Our probe poles are pulled up through the boat's roof by hand, and must never drop out through it. One part at the pole's top should do both jobs.

The pole is an anodised aluminium tube, 35 mm outside and 32 mm inside. It passes a 36 mm hole in the flat roof. Let right down, its top end stands 1 mm above the roof. A slot in the tube's wall begins 17 mm below that end and has to stay clear.

Pole and probe weigh about 0.5 kg together, and may be dropped by the full travel of 400 mm. Wet or cold fingers must get a hold even with the pole right down. The tube floods and drains, so its top must stay open. Sun and rain. 40 a year.

With only 1 mm under the rim there is nothing to grip from outside, so the hold has to be inside. The cap is a ring with a 24 mm hole: a finger hooks through it, and air and water pass.

I turn it from 6061-T6 and anodise it, like metal on like metal in the wet. The rim is 44 mm across and 2 mm thick, and overlaps the roof's hole by 4 mm all round. That makes it the lower stop.

The spigot is 31.8 mm across and 12 long, which ends 5 mm above the slot. It is bonded in with epoxy over about 1,200 mm². A drop of 0.5 kg through 400 mm brings 2 J, which the bond must take: stopped within 1 mm, a mean 2 kN, or 1.7 MPa. The spigot's wall is 3.9 mm. The edges at the top and at the spigot's end are chamfered 0.5 mm, for the finger and for entry.

CAD program (OpenSCAD, mm):

```openscad
// Pole cap. Bonded in the tube's top. A finger hooks through it to lift the pole; its rim lands on the roof, so that the pole cannot drop out.

$fn = 96;

CHAMFER = 0.5;
OUTER_D = 35;
SLIP = 0.2;
POLE_WALL = 1.5;
CAP_D = 44;
CAP_T = 2;
CAP_SPIGOT = 12;
CAP_BORE = 24;
POLE_BORE = OUTER_D - 2 * POLE_WALL;

module cap() {
    rim_r = CAP_D / 2;
    spigot_r = (POLE_BORE - SLIP) / 2;
    bore_r = CAP_BORE / 2;

    rotate_extrude()
        polygon([
            [bore_r + CHAMFER, -CAP_SPIGOT],
            [spigot_r - CHAMFER, -CAP_SPIGOT],
            [spigot_r, -CAP_SPIGOT + CHAMFER],
            [spigot_r, 0],
            [rim_r, 0],
            [rim_r, CAP_T - CHAMFER],
            [rim_r - CHAMFER, CAP_T],
            [bore_r + CHAMFER, CAP_T],
            [bore_r, CAP_T - CHAMFER],
            [bore_r, -CAP_SPIGOT + CHAMFER]
        ]);
}

cap();
```
